The middle frame is the backbone of a 240 g folding quadcopter, 60,000 a year. Measured in mm from the ground at mid-body (x right, y forward, z up), it holds 2 x 16 steel hinge pins at x ±22.3, y 35 and -39, for arm roots 9.4 high with undersides at z 43 and 10.6, which swing 122° and lift up to 1.3 N at 102 mm; beside each pin, two upright steel detent leaves 24.8 x 6 x 0.35, seated at x ±17.7, which hold the arm open or folded; a battery 22.2 wide enters from the tail between z 13.5 and 46.3 and stops at y 5, and its cap, 25 wide from z 9.5 to 48.5, fills the opening in the tail. It also carries a driver board at z 48.7 (screws x ±14.4, y -22 and 17.5), a flight board below (x ±14.4, y -22 and 2), positioning and video modules in the nose (x ±10.5, y 37.9 and 58.9; x ±12.5, y 71), a camera hung from four 3 mm soft necks (x ±13, y 52 and 65.5, z 36), 5 mm tail lamps in 7 mm bezels (x ±20, z 19), and covers meeting it at z 10.3 (screws x ±15.3, y -53.6; x ±14.4, y 17.5) and 52.6 (x ±13.9, y -44.5; x ±21, y 57), the latter falling to 48.7 at the tail. The frame holds one end of each hinge pin, and a cover the other.

All four hinges have to stay true to each other, so one injection moulding in PC-ABS carries them. A deck 1.1 mm thick, at z 46.6 to 47.7, parts the battery's bay from the driver board. The bay opens downward and the nose and tray upward, so the mould forms nearly everything along z, with 0.5 to 0.7° of draft on most faces; only the tail lamps' bores need slides.

The pin holes are 1.98 mm, a light press on 2 mm pins. At full lift an arm loads its pin with 1.3 N x 102 mm / 9.4 mm = 14 N at each end. The pockets round the roots are cut to the arms' two end positions, so their edges are the stops. Screw posts for the flight board stand at x ±14.4, outside the battery's 11.1 half width. The nose's floor is 1.2 mm thick and has 3 mm holes for the camera's soft necks.

CAD program (CadQuery, mm):

```python
"""Middle frame."""

import math
import cadquery as cq

WALL, FRAME_WALL = 1.2, 1.3
DRAFT = 0.7
SLOPE = math.tan(math.radians(DRAFT))
BIG_PILOT, BIG_CLEAR, BIG_SEAT = 1.35, 1.9, 3.5  # tapping screws of the body
SMALL_PILOT = 1.1  # tapping screws of the positioning and video modules
LOW_SEAM = 10.3
WAIST = 19
CHEEK_Z = 36
TAIL_SEAM = 48.7
HIGH_SEAM = 52.6
HULL = [(12.4, -61.4, 1), (17.3, -56.8, 2), (19, -38, 40), (19, 21, 1)]
TAIL_LEAN = {LOW_SEAM: 1.1, WAIST: 0, 33: 0, TAIL_SEAM: 1.1, HIGH_SEAM: 3}
HEAD = [(16.4, 19, 0), (27.6, 27.4, 2), (27.6, 46, 30), (26.7, 56, 30), (24.7, 67, 20), (21.2, 79.3, 5), (13.5, 85.6, 5)]
NOSE_LEAN = {CHEEK_Z: 0, 46: 0, HIGH_SEAM: 1.2}
CHIN = {LOW_SEAM: (17.3, 30.8), 17: (17.4, 31.2), CHEEK_Z + 0.5: (17.7, 37)}  # height: half width, front
LUG = [(10, -60.4, 0), (14.6, -60.4, 1), (27.6, -50, 1.5), (27.6, -34.6, 2), (18.4, -21, 0), (10, -21, 0)]
LUG_EAVE, LUG_RIDGE = 24.2, 30
LUG_TOP = [(10, -58.4, 0), (12.8, -58.4, 1), (15.4, -55, 1.5), (17, -30, 2), (16, -21.6, 0), (10, -21.6, 0)]
SEAM_STEP = (-57, -30)  # the upper seam runs down to the battery cap between these
DECK_Z, DECK_TOP, BULKHEAD_Y, BULKHEAD_HALF = 46.6, 47.7, 21, 16  # the last is half the opening between bay and chin
DECK_WINDOWS = [(9.6, -52.5, -42), (9.6, -39, -25), (9.6, -19, -4), (7.6, 0, 19)]  # half width, back, front
DOOR_HALF, DOOR_Y = 12.9, -55.8  # the battery's opening in the tail
COLUMN_X, COLUMN_Z = 14.4, 13.2
STUB_Y, STUB_TOP = 2, COLUMN_Z + 7  # the flight board's front bosses are short, and stand on the walls
STUB_HALF, STUB_WALL_X, STUB_LEAN = 2, 17, 3.5  # the well over each: half its width, its outer face, its flanks' angle
FLIGHT_SCREWS = [(s * COLUMN_X, y) for y in (-22, STUB_Y) for s in (1, -1)]
DRIVER_SCREWS = [(s * COLUMN_X, y) for y in (-22, 17.5) for s in (1, -1)]
BELLY_SCREWS = [(s * x, y) for x, y in ((15.3, -53.6), (COLUMN_X, 17.5)) for s in (1, -1)]
TAIL_SCREWS = [(s * 13.9, -44.5) for s in (1, -1)]
NOSE_SCREWS, NOSE_SCREW_Z = [(s * 21, 57) for s in (1, -1)], 50
LAMP_X, LAMP_Y, LAMP_D, BEZEL_D, BEZEL_DEPTH, LAMP_BACK = 20, -59.3, 5, 7, 2.6, -52.8


class Arm:
    def __init__(self, y, z, heading, offset, ramp):
        self.y, self.z, self.heading, self.offset, self.ramp = y, z, heading, offset, ramp


FRONT = Arm(y=35, z=43, heading=32, offset=6.2, ramp=16)
REAR = Arm(y=-39, z=10.6, heading=-32.5, offset=4.3, ramp=14.2)
PIVOT_X, FOLD, CRANK = 22.3, 122, 22
ROOT_HALF, ROOT_H, BEAM_HALF = 4, 9.4, 4.8
PIN_D, PIN_L, SHIM = 2, 16, 0.3  # ISO 2338 pin and nylon M2 washer
PIN_Z = {FRONT: 38.2, REAR: 8.3}
CAM_FLAT = 4.4
CAM_Z = 3.4
LEAF_Y = (-10.4, 14.4)
LEAF_T = 0.35
LEAF_SEAT = 1
LEAF_PRELOAD = 0.5
LEAF_X = PIVOT_X - CAM_FLAT + LEAF_PRELOAD - 2 * LEAF_T  # the seats
CAMERA = (0, 64.5, 20)
DAMPERS = [(s * 13, y) for y in (-12.5, 1) for s in (1, -1)]  # evenly about the centre of mass
DAMPER_NECK = 3
PACK_HALF = 11.1
PACK_FRONT = 5
DRIVER_Z = 48.7
GNSS_Y = 48.4
GNSS_Z = 47.4
GROMMET = 1.2
GNSS_SCREWS = [(s * 10.5, GNSS_Y + t * 10.5) for s in (1, -1) for t in (1, -1)]
VIDEO_Y = 71
VIDEO_Z = 41
VIDEO_SCREWS = [(s * 12.5, VIDEO_Y) for s in (1, -1)]
LEVEL = cq.Plane.XY()
ENDWAYS = cq.Plane(origin=(0, 0, 0), xDir=(-1, 0, 0), normal=(0, 1, 0))  # sketches in -x and z, heights along y


def outline(corners, height=0, inset=0, least=0.3):
    """The edges of a closed outline through corners (u, v, radius), moved in by inset."""
    if sum(a[0] * b[1] - a[1] * b[0] for a, b in zip(corners, corners[1:] + corners[:1])) < 0:
        corners = corners[::-1]
    spots = [cq.Vector(c[0], c[1], 0) for c in corners]
    turns = []
    for k, spot in enumerate(spots):
        a, b = (spot - spots[k - 1]).normalized(), (spots[(k + 1) % len(spots)] - spot).normalized()
        inward = cq.Vector(-a.y - b.y, a.x + b.x, 0) * (1 / (1 + a.dot(b)))
        spot = spot + inward * inset + cq.Vector(0, 0, height)
        if len(corners[k]) < 3 or not corners[k][2]:
            turns.append([spot])
            continue
        radius = max(corners[k][2] - inset * math.copysign(1, a.cross(b).z), least)
        half = math.acos(a.dot(b)) / 2
        run, bulge = radius * math.tan(half), radius * (1 / math.cos(half) - 1)
        turns.append([spot - a * run, spot + (b - a).normalized() * bulge, spot + b * run])
    edges = []
    for turn, after in zip(turns, turns[1:] + turns[:1]):
        if len(turn) == 3:
            edges.append(cq.Edge.makeThreePointArc(*turn))
        edges.append(cq.Edge.makeLine(turn[-1], after[0]))
    return edges


def both(half):
    """A whole plan from its right half."""
    return [*half, *[(-c[0], *c[1:]) for c in reversed(half)]]


def flip(corners, side):
    return [(side * c[0], *c[1:]) for c in corners]


def rect(u0, u1, v0, v1, radius=0):
    return [(u0, v0, radius), (u1, v0, radius), (u1, v1, radius), (u0, v1, radius)]


def centred(size, u=0, v=0, radius=0):
    return rect(u - size[0] / 2, u + size[0] / 2, v - size[1] / 2, v + size[1] / 2, radius)


def along(size, radius=0):
    """A rectangle from half width, back and front."""
    return rect(-size[0], size[0], size[1], size[2], radius)


def ruled(*outlines):
    """A loft with straight flanks through like outlines; flanks that are flat or conical stay so."""
    def flank(a, b):
        a0, a1, b0, b1 = a.startPoint(), a.endPoint(), b.startPoint(), b.endPoint()
        if a.geomType() == "LINE":
            if abs(a.tangentAt(0).cross((b0 - a0).normalized()).dot(b.tangentAt(0))) < 1e-9:
                return cq.Face.makeFromWires(cq.Wire.makePolygon([a0, a1, b1, b0], close=True))
        else:
            centre, above = a.arcCenter(), b.arcCenter()
            axis = (a0 - centre).cross(a.tangentAt(0)).normalized()
            turn = (a.tangentAt(0) - b.tangentAt(0)).Length + (a.tangentAt(1) - b.tangentAt(1)).Length
            if (above - centre).cross(axis).Length < 1e-7 and turn < 1e-7:
                section = cq.Wire.makePolygon([a0, b0, above, centre], close=True)
                wedge = cq.Solid.revolve(section, [], math.degrees(a.Length() / a.radius()), centre, centre + axis)
                return next(face for face in wedge.Faces() if face.geomType() != "PLANE")
        return cq.Face.makeRuledSurface(a, b)
    flanks = [flank(a, b) for low, high in zip(outlines, outlines[1:]) for a, b in zip(low, high)]
    ends = [cq.Face.makeFromWires(cq.Wire.assembleEdges(edges)) for edges in (outlines[0], outlines[-1])]
    return cq.Solid.makeSolid(cq.Shell.makeShell([ends[0], *flanks, ends[1]]))


def drafted(corners, start, end, inset, slope):
    """A drafted extrusion: full size at start, narrower toward end."""
    taper = slope * abs(end - start)
    return ruled(outline(corners, start, inset, 0.3 + taper), outline(corners, end, inset + taper))


def pad(plans, start, end, inset=0, slope=SLOPE):
    """Extrudes one plan, or a pattern of them, with draft."""
    plans = plans if isinstance(plans[0], list) else [plans]
    return cq.Workplane().newObject([drafted(plan, start, end, inset, slope) for plan in plans])


def pair(plan):
    """A plan on the right, and its mirror image on the left."""
    return [plan, flip(plan, -1)]


def bosses(spots, d, root, tip, slope=SLOPE, on=LEVEL):
    """Round bosses of diameter d at their tips, drafted toward their roots."""
    way, height = math.copysign(1, tip - root), abs(tip - root)
    if slope:
        boss = cq.Solid.makeCone(d / 2 + slope * height, d / 2, height)
    else:
        boss = cq.Solid.makeCylinder(d / 2, height)
    planes = [cq.Plane(on.toWorldCoords((u, v, root)), on.xDir, on.zDir * way) for u, v in spots]
    return cq.Workplane().newObject([boss.moved(cq.Location(plane)) for plane in planes])


def holes(spots, d, mouth, floor, slope=0, on=LEVEL):
    return bosses(spots, d, mouth, floor, slope, on)


def lead_in(spots, d, mouth, way, size=0.3):
    """Countersinks for the mouths of holes of diameter d that run up (1) or down (-1) from there."""
    return holes(spots, d - 2 * size, mouth, mouth + way * 2 * size, 1)


def spin(u, v, angle):
    c, s = math.cos(math.radians(angle)), math.sin(math.radians(angle))
    return (u * c - v * s, u * s + v * c)


def hull_plan(lean):
    return [(x, y + lean * (y < -50), r) for x, y, r in HULL]


def head_plan(lean):
    return [(x - lean * 0.5 * (y > 75), y - lean * (y > 75), r) for x, y, r in HEAD]


def chin_plan(z, back=18):
    half, front = CHIN[z]
    return both([(half, back, 0), (half, front, 2.5)])


def hull(inset=0):
    return ruled(*[outline(both(hull_plan(lean)), z, inset + SLOPE * abs(z - WAIST)) for z, lean in TAIL_LEAN.items()])


def lug(side, inset=0):
    """A rear hinge lug; with an inset, the room under its roof."""
    plan, eave = flip(LUG, side), LUG_EAVE - inset
    if inset:
        lower = [outline(plan, LOW_SEAM - 1, inset), outline(plan, eave, inset + SLOPE * (eave - LOW_SEAM + 1))]
    else:
        lower = [outline(plan, z, SLOPE * abs(z - WAIST)) for z in (LOW_SEAM, WAIST, eave)]
    return ruled(*lower, outline(flip(LUG_TOP, side), LUG_RIDGE - inset, inset))


def seam(far):
    """The upper seam seen from the side, closed at the height far."""
    return [(-90, TAIL_SEAM), (SEAM_STEP[0], TAIL_SEAM), (SEAM_STEP[1], HIGH_SEAM), (110, HIGH_SEAM), (110, far), (-90, far)]


def stations(arm):
    """Along an arm's root: middle, heading of the section, and half width."""
    elbow, y = arm.offset / math.tan(math.radians(CRANK)), arm.offset
    return [((0, 0), CRANK, ROOT_HALF), ((elbow, y), CRANK / 2, ROOT_HALF / math.cos(math.radians(CRANK / 2))),
            ((max(arm.ramp, elbow + 1.2), y), 0, ROOT_HALF), ((arm.ramp + 4, y), 0, BEAM_HALF)]


def root_pocket(arm):
    """The opening in which a root swings: its edges are the stops of the open and the folded arm."""
    def flank(way, swing):
        spots = [tuple(m + d for m, d in zip(middle, spin(0, way * (half + 0.03), heading))) for middle, heading, half in stations(arm)]
        return [spin(*p, swing) for p in spots]
    corners = [*flank(1, 0), spin(30, 0, -FOLD / 2 + CRANK), *flank(-1, -FOLD)[::-1]]
    hand = 1 if arm is FRONT else -1
    return [(PIVOT_X + x, arm.y + y) for x, y in (spin(u, v * hand, arm.heading) for u, v in corners)]


def leaf_posts(arm, out=2.2, more=0):
    """Plans of the posts that hold the detent leaves by their ends."""
    x0, x1 = LEAF_X - (1.3 if arm is FRONT else 2.1) - more, LEAF_X + out
    return [plan for end, way in zip(LEAF_Y, (-1, 1))
            for plan in pair(rect(x0, x1, arm.y + end - way * (LEAF_SEAT + more), arm.y + end + way * (1.3 + more)))]


def leaf_slots(arm):
    return pair(rect(LEAF_X - 0.04, LEAF_X + 1.15, arm.y + LEAF_Y[0] - 0.2, arm.y + LEAF_Y[1] + 0.2))


def bay():
    """The room under the deck, which is open toward the belly."""
    plan = hull_plan(TAIL_LEAN[LOW_SEAM])
    return pad(both([*plan[:-1], (plan[-1][0], BULKHEAD_Y + 0.6, 1)]), LOW_SEAM, DECK_Z, inset=FRAME_WALL, slope=0.0095)


def chin_room():
    return ruled(*[outline(chin_plan(z, BULKHEAD_Y + 0.9 - SLOPE * (z - LOW_SEAM)), z + (z > CHEEK_Z), WALL) for z in CHIN])


def stub_wells(reach=0):
    """The rooms over the two short bosses, which widen up through the deck; reach carries them on into the walls."""
    def level(side, z):
        half = STUB_HALF + math.tan(math.radians(STUB_LEAN)) * (z - STUB_TOP)
        return outline(flip(rect(COLUMN_X - half, STUB_WALL_X + SLOPE * (z - STUB_TOP) + reach, STUB_Y - half, STUB_Y + half), side), z)
    return cq.Workplane().newObject([ruled(level(s, STUB_TOP), level(s, DECK_TOP)) for s in (1, -1)])


def make_middle_frame():
    floor = CHEEK_Z + WALL
    pivots = {arm: [(s * PIVOT_X, arm.y) for s in (1, -1)] for arm in (FRONT, REAR)}
    columns, stubs = FLIGHT_SCREWS[:2] + BELLY_SCREWS, FLIGHT_SCREWS[2:]
    lamps = [(s * LAMP_X, WAIST) for s in (1, -1)]
    bounds = cq.Workplane().union(hull(0.6)).union(lug(1, 0.6)).union(lug(-1, 0.6))

    # what hangs from the deck and from the lugs' roofs
    hanging = (
        cq.Workplane()
        .union(pad(leaf_posts(REAR), REAR.z + 20, REAR.z + CAM_Z, slope=0.0095))
        .union(pad(leaf_posts(REAR, 1.2, 0.18), DECK_Z + 0.5, REAR.z + 19, slope=0.0095))
        .union(bosses(pivots[REAR], 4.8, LUG_RIDGE, REAR.z + ROOT_H + 0.2))
    )
    for spots, top in ((columns, DECK_Z + 0.5), (stubs, STUB_TOP)):
        ribs = [rect(x, math.copysign(19.5, x), y - 0.8, y + 0.8) for x, y in spots if y > -50]
        hanging = (
            hanging
            .union(bosses(spots, 3.6, top, COLUMN_Z, slope=0.0095))
            .union(pad(ribs, top, COLUMN_Z + 1, slope=0.0095))
        )
    guide = [(PACK_HALF + u, y) for u, y in ((1.5, -8), (0.2, -5), (0.2, -2), (1.5, -2), (1.5, -4.7), (2.7, -7.5))]
    hanging = (
        hanging
        .union(pad(pair(rect(8.6, 9.9, PACK_FRONT, PACK_FRONT + 5)), DECK_Z + 0.5, DECK_Z - 5))  # the pack's stops
        .union(pad(pair(guide), DECK_Z + 0.5, DECK_Z - 6))  # these lead it onto the contacts
        .intersect(bounds)
    )

    part = (
        cq.Workplane()
        .union(hull())
        .union(ruled(*[outline(chin_plan(z), z) for z in CHIN]))
        .union(ruled(*[outline(both(head_plan(lean)), z, SLOPE * (z - CHEEK_Z) + 0.14) for z, lean in NOSE_LEAN.items()]))
    )
    for s in (1, -1):
        socket = (
            cq.Workplane("XY", origin=(s * LAMP_X, 0, WAIST))
            .polyline([(0, LAMP_Y), (-4.1, LAMP_Y), (-4.45, LAMP_Y + 0.35), (-5.2, -51.6), (0, -51.6)])
            .close()
            .revolve(360, (0, 0), (0, 1))
        )
        part = part.union(lug(s)).union(socket)
    part = part.cut(cq.Workplane("YZ").polyline(seam(70)).close().extrude(40, both=True))

    # Rooms: the bay and the lugs from below; the tray over the deck, the nose and the chin from above.
    tray = both([*hull_plan(TAIL_LEAN[TAIL_SEAM] + 0.6)[:-1], (19, 26, 0)])
    nose = both([(18.6, BULKHEAD_Y - 0.3, 0), *head_plan(NOSE_LEAN[HIGH_SEAM])[1:]])
    part = (
        part
        .cut(bay())
        .cut(lug(1, FRAME_WALL))
        .cut(lug(-1, FRAME_WALL))
        .cut(pad(tray, HIGH_SEAM, DECK_TOP, inset=WALL + 0.35))
        .cut(pad(nose, HIGH_SEAM, floor, inset=WALL + 0.25))
        .cut(chin_room())
        .cut(pad(rect(-BULKHEAD_HALF, BULKHEAD_HALF, BULKHEAD_Y - 3, BULKHEAD_Y + 2.6), LOW_SEAM, DECK_Z))
        .union(stub_wells(1))
        .cut(stub_wells())
        .union(hanging)
        .cut(pad(rect(-DOOR_HALF, DOOR_HALF, -70, DOOR_Y + 0.4), LOW_SEAM, HIGH_SEAM, slope=0.0095))
    )

    # Ways for wires and plugs through the deck
    ways = [*pair(rect(12.4, 15.8, -40.6, -27, 0.8)), *[along(size, 1.5) for size in DECK_WINDOWS]]
    part = part.cut(pad(ways, DECK_TOP, DECK_Z, slope=0))

    # Hinges
    ties = pair([(LEAF_X + u, BULKHEAD_Y + v) for u, v in ((-0.9, 0.5), (1.1, 0.5), (2.1, 1.5), (2.1, 3.1), (-0.9, 3.1))])
    buttresses = pair(centred((3, 1.4), LEAF_X - 2.3, FRONT.y + LEAF_Y[1] - 0.1))
    part = (
        part
        .cut(pad(pair(root_pocket(REAR)), LOW_SEAM, REAR.z + ROOT_H + 0.2))
        .cut(pad(pair(root_pocket(FRONT)), HIGH_SEAM, FRONT.z - SHIM, inset=-SLOPE * (ROOT_H + 0.2)))
        .cut(pad(leaf_slots(REAR), REAR.z + CAM_Z, REAR.z + ROOT_H + 0.1))
        .union(pad(leaf_posts(FRONT), floor - 0.5, HIGH_SEAM, slope=0.0095))
        .union(pad(ties, floor - 0.5, HIGH_SEAM, slope=0.0095))  # ties to the wall
        .union(pad(buttresses, floor - 0.5, HIGH_SEAM - 2, slope=0.0095))
        .cut(pad(leaf_slots(FRONT), HIGH_SEAM, FRONT.z + CAM_Z))
        .union(pad(pair(rect(PIVOT_X, 26.9, FRONT.y - 0.55, FRONT.y + 0.55)), floor - 0.5, FRONT.z - 0.8))
        .union(bosses(pivots[FRONT], 4.8, floor - 0.5, FRONT.z - SHIM))
        .cut(holes(pivots[FRONT], PIN_D - 0.02, FRONT.z, PIN_Z[FRONT]))
        .cut(holes(pivots[REAR], PIN_D - 0.02, REAR.z, PIN_Z[REAR] + PIN_L))
        .cut(lead_in(pivots[FRONT], PIN_D, FRONT.z - SHIM, -1))
        .cut(lead_in(pivots[REAR], PIN_D, REAR.z + ROOT_H + 0.2, 1))
        .cut(holes(lamps, BEZEL_D, LAMP_Y, LAMP_Y + BEZEL_DEPTH, on=ENDWAYS))
        .cut(holes(lamps, LAMP_D + 0.1, LAMP_Y, LAMP_BACK, SLOPE, ENDWAYS))
    )

    # Screw bosses
    part = (
        part
        .cut(holes(columns + stubs, BIG_PILOT - 0.08, COLUMN_Z, COLUMN_Z + 5.6, SLOPE))
        .union(bosses(DRIVER_SCREWS, 3.6, DECK_TOP - 0.5, DRIVER_Z))
        .cut(holes(DRIVER_SCREWS, BIG_PILOT - 0.08, DRIVER_Z, DRIVER_Z - 5.8, SLOPE))
        .cut(holes(TAIL_SCREWS, BIG_CLEAR, DECK_TOP, DECK_Z))
        .union(bosses(NOSE_SCREWS, 5.9, floor - 0.5, NOSE_SCREW_Z))
        .cut(holes(NOSE_SCREWS, BIG_SEAT, CHEEK_Z, NOSE_SCREW_Z - 2, SLOPE))
        .cut(holes(NOSE_SCREWS, BIG_CLEAR, NOSE_SCREW_Z, NOSE_SCREW_Z - 2))
    )
    for screws, top in ((GNSS_SCREWS, GNSS_Z - GROMMET), (VIDEO_SCREWS, VIDEO_Z)):
        part = (
            part
            .union(bosses(screws, 3.4, floor - 0.5, top))
            .cut(holes(screws, SMALL_PILOT - 0.05, top, top - 3.9, SLOPE))
        )

    # The nose's floor: dampers, the camera's leads, and vents under the video module
    return (
        part
        .cut(holes([(x, CAMERA[1] + y) for x, y in DAMPERS], DAMPER_NECK, CHEEK_Z, floor))
        .cut(pad(centred((7, 4.5), 0, 41.5, 1.5), CHEEK_Z, floor, slope=0))
        .cut(pad([centred((1.3, 11), 2.8 * k, VIDEO_Y + 2) for k in range(-3, 4)], CHEEK_Z, floor, slope=0))
    )


result = make_middle_frame()
```
